- Multiplies a scale pan's 15.1 mm fall into 26.7 mm of rack travel. Datum: its pivot axis.
- Pivot: two 2 mm pins fixed in a frame, whose inner faces are 69.4 mm apart. The pins reach 3.2 mm inward.
- Rack pin: 78 mm from the pivot on the right, with a 3 mm square neck. It must shift at least 2.5 mm either way along the lever to set the span.
- A light spring hooks on opposite it, on the left.
- Drive pin: 2 mm, 44 mm from the pivot and 26° below the line to the rack pin. A fork on the centre line moves it vertically.
- That line stands 36° above level at zero and 16° at full load.
- Keep clear: an upright 10.8 mm coil on the centre line, 26.5 mm ahead of the pivot, and a 30 mm wide window round the nose. Also the upright plate that carries the fork, whose front is 37.5 mm ahead of the pivot and whose top edge is 5.5 mm above the drive pin, and a front panel that comes within 85.3 mm of the pivot.
- Blow at the drive pin: up to 150 N.
- 50,000 a year.

One folding of 1.5 mm galvanised steel does this, from a progressive die with the pin holes reamed in line. At the pivot it is 69 mm wide, leaving 0.2 mm a side. It then steps in to a nose 26.6 mm wide that passes the 30 mm window.

The webs end 18 mm from the pivot. Beyond them only two arms continue, 23.6 mm apart, so the coil stands between them.

Each arm has a branch down to the drive pin. The 26° crank lets both pins swing equally about the middle of their travel, which keeps the multiplication constant. The drive pin is pressed into the right arm at 1.98 mm and slips through the left at 2.03 mm.

The right arm's slot is 8.4 by 3.4 mm. It gives the square neck 2.7 mm either way and stops it turning. The left arm has a 2 mm hole for the spring.

The model, in CadQuery:

```python
"""Lever."""

from math import cos, radians, sin, tan
import cadquery as cq

CASE_W = 100
LEAN = 26  # the front and the dial lean back
M3_CLEAR = 3.4
ROD = 6
LEG_X = 38
FLAT_T = 0.4 * ROD
PLATE = 1.5
EYE = 4
PIN_TIGHT, PIN_FREE = 1.98, 2.03  # reamed holes: each pin is pressed into one piece and runs in the other
BOSS, SIDE_PLAY = (1.7, 0.6), 0.2  # collar in the frame round each pivot pin, as drawn: a longer seat, and a small face for side thrust
LEVER, DRIVE = 78, 44  # from the lever's pivot to the rack pin and to the drive pin
SPAN_TRIM = 2.5  # the rack pin is clamped up to so far either side of LEVER, to suit the rate of the scale's weighing spring
LEVER_WEB = (0, 8)
LEVER_NECK = (10, 18)
NOSE_END = 6.7
HOOK_HOLE = 2
RACK_T = 0.8
RACK_BACK = 10
RACK_PLAY = 0.4
DRIVE_HOLE = (-DRIVE * cos(radians(LEAN)), -DRIVE * sin(radians(LEAN)))  # in the lever
SIDE_X = LEG_X - FLAT_T / 2  # outside of the frame's cheeks, which hold the pivot pins
LINK_X = SIDE_X - PLATE - BOSS[1] - SIDE_PLAY  # outside of the lever at its pivot
NOSE_X = RACK_BACK + 2 * RACK_T + RACK_PLAY / 2  # inside of the lever's arms


def saddle(outside, start, end):
    """A web of the lever, from start to end along -y, bent down to an arm on either side."""
    bend = 2 * PLATE  # outside radius
    return (
        cq.Workplane("XZ", origin=(0, -start, 0))
        .moveTo(-outside, EYE - 1)
        .vLine(1)
        .tangentArcPoint((bend, bend))
        .hLineTo(outside - bend)
        .tangentArcPoint((bend, -bend))
        .vLine(-1)
        .hLine(-PLATE)
        .vLine(1)
        .tangentArcPoint((-PLATE, PLATE))
        .hLineTo(-outside + bend)
        .tangentArcPoint((-PLATE, -PLATE))
        .vLine(-1)
        .close()
        .extrude(end - start)
    )


# It carries only the rack. Its weight keeps the drive pin on the fork's lower prong, and its arms, along -y, are cranked up
# from that pin by the dial's lean, so that the rack's travel is in proportion to the stroke. Origin on its pivot
lean = radians(LEAN)
tips = [
    (along * cos(lean) + EYE * sin(lean), along * sin(lean) - EYE * cos(lean))
    for along in (-DRIVE + EYE, -DRIVE - EYE)
]
roots = [(y - (-EYE - z) * tan(lean), -EYE) for y, z in tips]
end, neck, eye = -LEVER - NOSE_END, -LEVER_NECK[0], EYE - 0.5

link_arm = (
    cq.Workplane("YZ", origin=(LINK_X, 0, 0))
    .polyline([(EYE, EYE), (EYE, -EYE), (-LEVER_WEB[1], -EYE), (-LEVER_WEB[1], EYE)])
    .close()
    .extrude(-PLATE)
    .edges("|X and >Y")
    .fillet(eye)
    .edges("|X and <Y and <Z")
    .fillet(2)
)
nose_arm = (
    cq.Workplane("YZ", origin=(NOSE_X, 0, 0))
    .polyline([(neck, EYE), (neck, -EYE), roots[0], *tips, roots[1], (end, -EYE), (end, EYE)])
    .close()
    .extrude(PLATE)
    .edges("|X")
    .filter(lambda e: abs(e.Center().z + EYE) < 0.1)
    .fillet(2)
    .edges("|X and <Y and >Z")
    .fillet(2)
    .edges("|X")
    .filter(lambda e: any(abs(e.Center().y - y) + abs(e.Center().z - z) < 0.1 for y, z in tips))
    .fillet(eye)
)
web = (
    cq.Workplane("XY", origin=(0, -LEVER_NECK[1] / 2, EYE + PLATE))
    .rect(2 * (NOSE_X - PLATE), LEVER_NECK[1])
    .extrude(PLATE)
)
lever = (
    link_arm.union(nose_arm)
    .mirror("YZ", union=True)
    .union(saddle(LINK_X, *LEVER_WEB))
    .union(saddle(NOSE_X + PLATE, *LEVER_NECK))
    .union(web)
)

pivot = cq.Workplane("YZ").circle(PIN_FREE / 2).extrude(CASE_W / 2, both=True)
# sets the span
span_slot = (
    cq.Workplane("YZ", origin=(NOSE_X, -LEVER, 0))
    .rect(M3_CLEAR + 2 * SPAN_TRIM, M3_CLEAR)
    .extrude(PLATE)
    .edges("|X")
    .fillet(0.3)
)
drive_tight = cq.Workplane("YZ", origin=(NOSE_X, 0, 0)).pushPoints([DRIVE_HOLE]).circle(PIN_TIGHT / 2).extrude(PLATE)
# for the rack spring
hook_hole = cq.Workplane("YZ", origin=(-NOSE_X, -LEVER, 0)).circle(HOOK_HOLE / 2).extrude(-PLATE)
drive_free = cq.Workplane("YZ", origin=(-NOSE_X, 0, 0)).pushPoints([DRIVE_HOLE]).circle(PIN_FREE / 2).extrude(-PLATE)

result = lever.cut(pivot).cut(span_slot).cut(drive_tight).cut(hook_hole).cut(drive_free)
```
